- Seals the joint between a robot vacuum's blower and the duct that feeds it.
- Blower: flat top face, the datum, with an inlet spigot 35.6 mm across and 2.9 high.
- Duct: a flat ring face 2.45 above the datum, 46.5 outside, with a 36 mm hole round the spigot. Two screws fix this gap.
- Pressure: 18.5 kPa below the room's, inside the duct.
- The blower vibrates, and both faces are plain mouldings with some warp.
- Air here has passed the filter: dry, with fine dust only.
- Quantity: 300,000 a year.

The seal has to take up warp and vibration in a gap that the screws fix, and it must not push the duct away. A ring of soft closed-cell foam does this with little force; open cells, squeezed this little, would let the suction draw air through the ring. It is flat, so it is cut from sheet on a steel-rule die, which is cheap and needs no mould.

The sheet is 3.5 mm thick. In the 2.45 gap it is squeezed by 1.05, or 30 percent: enough to follow uneven faces and to stay in contact while the blower vibrates.

The hole is 35.6, the size of the spigot, which centres the ring at assembly and stops the suction from drawing it inward. The outside is 46, just within the duct's 46.5 face, so all but the innermost 0.2 mm of the ring is pressed. That leaves a sealing width of 5 mm, wider than the foam is thick, so the ring lies flat and doesn't roll.

CAD program (build123d, mm):

```python
"""Blower gasket."""

import math
from build123d import *

def slope(angle):
    return math.tan(math.radians(angle))


O = (0, 0)
DRAFT = 1
BLOWER_INLET = 32
CUT = Mode.SUBTRACT


def pins(places, d, z0, z1, draft=DRAFT, on=Plane.XY):
    """Round pins, d across at z0, narrowing toward z1."""
    high, way = abs(z1 - z0), on.z_dir * math.copysign(1, z1 - z0)
    seats = [Plane(on.from_local_coords((p[0], p[1], z0)), x_dir=on.x_dir, z_dir=way) for p in places]
    return [Solid.make_cone(d / 2, d / 2 - high * slope(draft), high, s) if draft else Solid.make_cylinder(d / 2, high, s) for s in seats]


def boss(places, d, z0, z1, draft=DRAFT, on=Plane.XY):
    add(pins(places, d, z0, z1, draft, on))


def hole(places, d, z0, z1, draft=0, on=Plane.XY):
    add(pins(places, d, z0, z1, draft, on), mode=CUT)


outer = BLOWER_INLET + 14
inner = BLOWER_INLET + 3.6
z0 = 0
z1 = 3.5

with BuildPart() as p:
    boss([O], outer, z0, z1, 0)
    hole([O], inner, z0, z1)

result = p.part
```
